Each end of a servo motor's twelve stator teeth needs a piece that keeps the coil off the steel and in shape while 80 turns of 0.375 mm wire are wound on tightly; with 24 a motor, that is 1.2 million a year. Taking the stack's end face as zero and radii from the shaft's axis, the tooth is 5 mm wide from 18.9 to 24.2 mm, its shoe reaches in to 17.5 mm, and a slot of 2.5 x 1.0 mm lies across it at 24.9 mm; the coil fills 19 to 24 mm and builds up 2.2 mm at its inner end and 3.5 mm at its outer end. Film liners stand 1.5 mm out of the stack along the tooth's flanks, a circuit board rests 5.5 mm above the stack, neighbours follow every 30°, and everything within 51.6 mm diameter is later cast in resin.

The wire needs a saddle to bend over and two cheeks to lean on. I mould this in PBT with 30 % glass, which insulates and doesn't give under the winding.

The saddle is as wide as the tooth, 5 mm, so the liners can stand up beside it. It is 2 mm thick, which lifts the wire past the liners' ends, and its upper edges are rounded 0.5 mm to spare the enamel.

The cheeks follow the coil's build. The outer one is 5.5 mm high and carries the board; the inner one needs only 4.2 mm. The outer cheek is 11.2 mm wide, which leaves about 1.7 mm to its neighbour at the slot's floor, and stays within 51.2 mm diameter.

A peg of 2.4 x 0.9 mm, 1.4 mm long, drops into the stack's slot and places the piece. With 0.1 mm of play it doesn't grip, so the winding fixture must hold the piece against the stack until the coil ties it down. The mould gates on the peg's end, where the vestige hangs free in the slot.

The model, in FreeCAD:

```python
"""Tooth insulator."""

import math
import FreeCAD as App
import Part
from FreeCAD import Vector

OUTER_DRAFT = 1
LONG_DRAFT = 0.5
TOOTH_W = 5
SLOT_TOP = 18.9
SLOT_FLOOR = 24.2
SHOE_W, SHOE_TIP = 7.6, 17.9
PEG_AT = 24.9
PEG_W = 0.9
PEG_L = 2.4
PEG_H = 1.4
INSULATOR_T, INSULATOR_H, INSULATOR_BORE, INSULATOR_D, SHOULDER_R = 2, 5.5, 35.4, 51.2, 0.5
CHEEK_W, INNER_CHEEK_W, INNER_CHEEK_H = 11.2, 6, 4.2
COIL_FOOT = 19


def slope(angle):
    return math.tan(math.radians(angle))


SHOE_ANGLE = math.degrees(math.atan2((SHOE_W - TOOTH_W) / 2, SLOT_TOP - SHOE_TIP))


def drafted(outline, height, angle):
    """Solid from z = 0 to the height, its outline drawn in by the draft angle."""
    inset = abs(height) * slope(angle)
    return Part.makeLoft([outline(0, 0), outline(inset, height)], True, True)


def polygon(points, z):
    corners = [Vector(x, y, z) for x, y in points]
    return Part.makePolygon(corners + corners[:1])


def cheek_outline(inset, z):
    x1, x2 = SLOT_FLOOR + inset, SLOT_FLOOR + TOOTH_W
    y = CHEEK_W / 2 - inset
    return polygon([(x1, -y), (x2, -y), (x2, y), (x1, y)], z)


def inner_cheek_outline(inset, z):
    flank, half = TOOTH_W / 2, INNER_CHEEK_W / 2 - inset
    foot = COIL_FOOT - inset
    # the sloped side moves square to itself
    flank -= inset / math.cos(math.radians(SHOE_ANGLE))
    side = [
        (INSULATOR_BORE / 2 + inset, half),
        (SLOT_TOP - (half - flank) / slope(SHOE_ANGLE), half),
        (foot, flank - (foot - SLOT_TOP) * slope(SHOE_ANGLE)),
    ]
    return polygon([(x, -y) for x, y in side] + side[::-1], z)


def peg_outline(inset, z):
    r, c = PEG_W / 2 - inset, (PEG_L - PEG_W) / 2
    a, b = Vector(PEG_AT + r, c, z), Vector(PEG_AT - r, c, z)
    d, e = Vector(PEG_AT - r, -c, z), Vector(PEG_AT + r, -c, z)
    return Part.Wire([
        Part.Arc(a, Vector(PEG_AT, c + r, z), b).toShape(),
        Part.LineSegment(b, d).toShape(),
        Part.Arc(d, Vector(PEG_AT, -c - r, z), e).toShape(),
        Part.LineSegment(e, a).toShape(),
    ])


def make_tooth_insulator():
    """Sits on the end of a tooth, on z = 0: a saddle for the coil between two cheeks. The liners stand up beside the saddle."""
    saddle = Part.makeBox(SLOT_FLOOR - SLOT_TOP + 1, TOOTH_W, INSULATOR_T, Vector(SLOT_TOP - 0.5, -TOOTH_W / 2, 0))
    shoulders = [
        e for e in saddle.Edges
        if abs(e.CenterOfMass.z - INSULATOR_T) < 1e-6 and abs(abs(e.CenterOfMass.y) - TOOTH_W / 2) < 1e-6
    ]
    saddle = saddle.makeFillet(SHOULDER_R, shoulders)

    # the cone's seam is turned away from the cheek
    rim = Part.makeCone(INSULATOR_D / 2, INSULATOR_D / 2 - INSULATOR_H * slope(LONG_DRAFT), INSULATOR_H)
    rim = rim.rotated(Vector(0, 0, 0), Vector(0, 0, 1), 180)
    cheek = drafted(cheek_outline, INSULATOR_H, LONG_DRAFT).common(rim)

    inner_cheek = drafted(inner_cheek_outline, INNER_CHEEK_H, LONG_DRAFT)
    peg = drafted(peg_outline, -PEG_H, OUTER_DRAFT)
    return saddle.multiFuse([cheek, inner_cheek, peg]).removeSplitter()


result = make_tooth_insulator()
Part.show(result)
```
